Behind the cranks of a small open-framed steam engine, three slim uprights tie the cylinder block to the bedplate; 90 are needed a year. Measured up from the bedplate's top, a loose collar with a 3.2 mm hole fills the first 2 mm and the block's underside is at 86.4 mm, with an M3 hole 7 mm deep; below the top, a 3.2 mm hole passes 9 mm of metal into a well 9 mm across and 6 mm deep, where an M3 nut 2.4 mm thick goes on from below. The block is lowered on to the bedplate with the uprights already in it, steam can push or pull one with up to 640 N, and oil and hot water drip on them.

The distance between collar and block is fixed, so the column is a plain bar with a shoulder at each end, 84.4 mm apart. I turn it from 303 stainless, which stands the drips and threads cleanly.

The upper M3 stud is 6 mm long, 1 mm short of the hole's threaded depth, so the shoulder seats first. The lower one is 15 mm: 2 through the collar, 9 through the bedplate and 4 in the well, enough for the nut while staying 2 mm above the bedplate's underside.

Each thread has a 1 mm relief at its shoulder, 2.3 mm across. That is the weakest section: 640 / 4.15 = 154 MPa if one column takes the whole load. The 5 mm shank leaves a shoulder all round the 3.2 mm hole, and at this length it buckles only at about 8 kN.

The model, in CadQuery:

```python
"""Rear column."""

import cadquery as cq

BED_H = 15
COLUMN_H = 82
REAR_D = 5
REAR_WELL = 6
BASE_T = 4
JOINT = 0.4
RING_H = 2
COARSE = {2: 0.4, 2.5: 0.45, 3: 0.5, 4: 0.7}


def spun(*points):
    """The solid of revolution about Z of a half section, given as (radius, z)."""
    return cq.Workplane("XZ").polyline(points).close().revolve(360, (0, 0), (0, 1))


def shouldered(d, root, tip):
    """An outside thread on the Z axis, from its root to its tip."""
    pitch = COARSE[d]
    relief = 1.2 if pitch > 0.5 else 1
    way, r, minor = (1 if tip > root else -1), d / 2, d / 2 - 0.7 * pitch
    neck = root + way * relief
    return spun(
        (0, root),
        (minor, root),
        (minor, neck),
        (r, neck),
        (r, tip - way * (r - minor)),
        (minor, tip),
        (0, tip),
    )


REAR_H = COLUMN_H + BASE_T + JOINT

result = (
    cq.Workplane("XY", origin=(0, 0, RING_H))
    .circle(REAR_D / 2)
    .extrude(REAR_H - RING_H)
    .union(shouldered(3, RING_H, REAR_WELL - BED_H - 4))
    .union(shouldered(3, REAR_H, REAR_H + 6))
)
```
